- Lid over the two arc chambers of a 200 A transfer contactor. It lets the arc's gas out toward the front and keeps the loose arc chutes in, whose tops end 0.4 mm below it.
- Datum: the middle of the lid, x across the poles, y along them.
- It lies in a rebate 1.5 mm deep. This is 64 mm wide over the middle 65.8 mm of its length, and 61.6 mm wide out to its full length of 74.4 mm.
- The chambers are 29 mm wide and centred at x = ±16. Each holds two stacks of steel plates, centred at y = ±17 and 17.5 mm long.
- A steel spring strap, 5 x 0.5 mm, crosses the top at y = 0. It bends down at both sides with an inside radius of 2 mm, and its outer faces are 63.6 mm apart. It spans both poles, so gas must stay away from it.
- 1,000 transfers in 20 years, each with arcs of up to 200 A; -30 to 40 °C outdoors.
- Quantity: 3,000 a year.

Gas should leave straight above each stack and nowhere near the strap, which could bridge the poles. So the 36 vents stand in four groups of nine, centred over the stacks. Each hole is 3.5 mm across at 7 mm pitch, which gives 36 x 9.6 = 346 mm² in all. The nearest hole's edge is 5.75 mm from the strap.

The plate is 63.6 x 74 mm, with 0.2 mm of play on each side of the rebate. Its corners are notched 1.2 x 4.5 mm to follow the rebate's step. It rests 1.3 mm on the ledge along each outer wall and on the wall between the chambers. At 1.5 mm thick it lies flush with the rim. A notch at each side, 5.4 mm wide and 2.5 mm deep, makes room for the strap's bend.

These notches miss the need to keep gas off the strap: each reaches 1.2 mm past the ledge, and so opens its chamber right under the bend. Only the chute's side wall screens it there, and gas can pass through the 0.4 mm above that wall. So the strap's designer is asked to round its edges by 0.1 mm, as enamel runs thin over sharp ones, and to have it enamelled all over with polyimide 0.05 mm thick, its ends and the edges of its eyes included. The eyes, which snap over barbs in the outer walls, lie behind the chutes' side walls too, one in each pole, so bare steel there could still bridge the poles. The 0.2 mm at each side of the strap in its notch, and of the barbs in the eyes, leaves room for the enamel. After ten snaps over the barbs it must still hold 1.5 kV. So far the strap is bare steel, and with that the lid must not go into service.

Glass-polyester laminate stands the hot gas without melting. Routing it from sheet needs no mould and leaves no charred, conducting edges round the vents.

The model, in CadQuery:

```python
"""Arc cover. Its shoulders drop into the housing's rebate; the clip bends down through a notch at each side."""

import cadquery as cq

POLE_PITCH = 32
LAMINATE = 1.5
ROUTED_R = 0.8
ARC_COVER_W, ARC_COVER_L, ARC_COVER_NOTCH, ARC_COVER_PLAY = 63.6, 74, (1.2, 4.5), 0.2
VENT_D, VENT_PITCH, VENT_ROWS, VENT_Y = 3.5, 7, 3, 17
CLIP_W = 5  # the steel alone; the play beside it also takes the strap's enamel, 0.05 thick
CLIP_STRIP = 0.5
CLIP_R = 2

across, along = ARC_COVER_NOTCH

corner_notches = (
    cq.Workplane("XY")
    .rarray(ARC_COVER_W, ARC_COVER_L, 2, 2)
    .rect(2 * across, 2 * along)
    .extrude(LAMINATE)
    .edges("|Z")
    .fillet(ROUTED_R)
)

clip_notches = (
    cq.Workplane("XY")
    .rarray(ARC_COVER_W, 1, 2, 1)
    .rect(2 * (CLIP_R + CLIP_STRIP), CLIP_W + 2 * ARC_COVER_PLAY)
    .extrude(LAMINATE)
    .edges("|Z")
    .fillet(ROUTED_R)
)

vents = [
    (i * POLE_PITCH / 2 + (column - (VENT_ROWS - 1) / 2) * VENT_PITCH,
     j * VENT_Y + (row - (VENT_ROWS - 1) / 2) * VENT_PITCH)
    for i in (-1, 1)
    for j in (-1, 1)
    for column in range(VENT_ROWS)
    for row in range(VENT_ROWS)
]

cover = (
    cq.Workplane("XY")
    .rect(ARC_COVER_W, ARC_COVER_L)
    .extrude(LAMINATE)
    .cut(corner_notches)
    .cut(clip_notches)
    .faces(">Z")
    .workplane(origin=(0, 0, 0))
    .pushPoints(vents)
    .hole(VENT_D)
)

result = cover
```
